A window's locking pin slides into a striker, holds the sash against 1.5 kN acting sideways 2 mm above the sash face, and lets a fitter with a 3 mm hexagon key shift the gasket pressure by at least 0.8 mm either way. The striker needs a 7 mm head on a 5 mm neck, its top 7.7 mm above the sash face; below that face, the pin passes a 7.5 mm slot in a plate at 0.5 to 2.5 mm and turns in a 4.3 mm hole in a strip at 2.6 to 4.6 mm, with a spring washer behind it, 4.3 by 7.5 mm and pressed to 0.8 mm. Nothing may reach deeper than 6.4 mm, and 600,000 pins are needed a year.

An off-centre neck gives the adjustment: it stands 1 mm from the stem's axis, so turning the pin shifts the sash by 1 mm either way. The pin is turned from S355 bar on two centres, its socket is broached, and it is zinc plated.

A 7.25 mm collar carries the offset neck and bears on the edges of the slot. The load acts 2.4 mm above the collar, so the neck sees 1500 × 2.4 / 12.3 = 293 MPa, below yield. The underside of the head slopes 15 degrees, to hook behind the striker.

The stem is 4.2 mm thick. Only its tail is hollow, so that it can be riveted over the washer to 5.8 mm across and 0.7 mm high. That ends 6.1 mm below the sash face. The socket is 2.2 mm deep, with a drilled pilot below it for the broach's chips.

The model, in FreeCAD:

```python
"""Mushroom cam. The collar slides in the slot of the face plate and bears on its edges; neck and head stand off its axis.

z = 0 is the foot of the collar, 2.6 mm below the sash face; z rises towards the head.
"""

import FreeCAD as App
import Part
from FreeCAD import Vector
from math import cos, radians, sin, tan

PLATE_T = 2
JOG = 0.5
PLAY = 0.1
BAR_T = 2  # thickness of the strip in which the stem turns
FRONT_Y = PLATE_T + PLAY + BAR_T / 2  # depth of the strip's middle plane below the sash face, before the set-back (JOG) at the pin
CAM_Y = FRONT_Y + JOG
CAM_HEIGHT = 7.7
HEAD_D = 7
HEAD_RIM = 2
HEAD_EDGE = 1
NECK_D = 5
HEAD_SLOPE = 15  # of the shoulder that hooks behind the striker
COLLAR_D, COLLAR_H, ECCENTRIC = 7.25, 2.2, 1
STEM_D = 4.2
STEM_BORE = 2.5
STEM_HEAD = 5.8
STEM_HEAD_H = 0.7
WASHER_SET = 0.8
KEY, KEY_DEPTH, PILOT_D, PILOT_DEPTH = 3.05, 2.2, 3, 2.8  # for a 3 mm hexagon key
CAM_TOP = CAM_Y - BAR_T / 2 + CAM_HEIGHT
NECK_TOP = CAM_TOP - HEAD_RIM - (HEAD_D - NECK_D) / 2 * tan(radians(HEAD_SLOPE))
GRIP = BAR_T + WASHER_SET
STEM_L = GRIP + STEM_HEAD_H * (STEM_HEAD**2 - STEM_BORE**2) / (STEM_D**2 - STEM_BORE**2)  # before it is riveted
staked = True

down = Vector(0, 0, -1)

head, neck = HEAD_D / 2, NECK_D / 2
rim = Part.makeCylinder(head, HEAD_RIM, Vector(ECCENTRIC, 0, CAM_TOP - HEAD_RIM))
rim = rim.makeFillet(HEAD_EDGE, [e for e in rim.Edges if e.BoundBox.ZMin > CAM_TOP - HEAD_EDGE])
cam = Part.makeCylinder(neck, NECK_TOP - COLLAR_H, Vector(ECCENTRIC, 0, COLLAR_H))
parts = [
    Part.makeCone(neck, head, CAM_TOP - HEAD_RIM - NECK_TOP, Vector(ECCENTRIC, 0, NECK_TOP)),
    rim,
    Part.makeCylinder(COLLAR_D / 2, COLLAR_H),
    Part.makeCylinder(STEM_D / 2, GRIP if staked else STEM_L, Vector(0, 0, 0), down),
]

stem_end = Vector(0, 0, -GRIP)
if staked:
    parts.append(Part.makeCylinder(STEM_HEAD / 2, STEM_HEAD_H, stem_end, down))
cam = cam.multiFuse(parts).removeSplitter()
cam = cam.cut(Part.makeCylinder(STEM_BORE / 2, STEM_L, stem_end, down))

top = Vector(ECCENTRIC, 0, CAM_TOP)
corner = KEY / cos(radians(30)) / 2
points = [top + Vector(corner * cos(radians(a)), corner * sin(radians(a)), 0) for a in range(0, 360, 60)]
hexagon = Part.Face(Part.makePolygon(points + points[:1]))
cam = cam.cut(hexagon.extrude(Vector(0, 0, -KEY_DEPTH)))
cam = cam.cut(Part.makeCylinder(PILOT_D / 2, PILOT_DEPTH, top, down))

result = cam
Part.show(result)
```
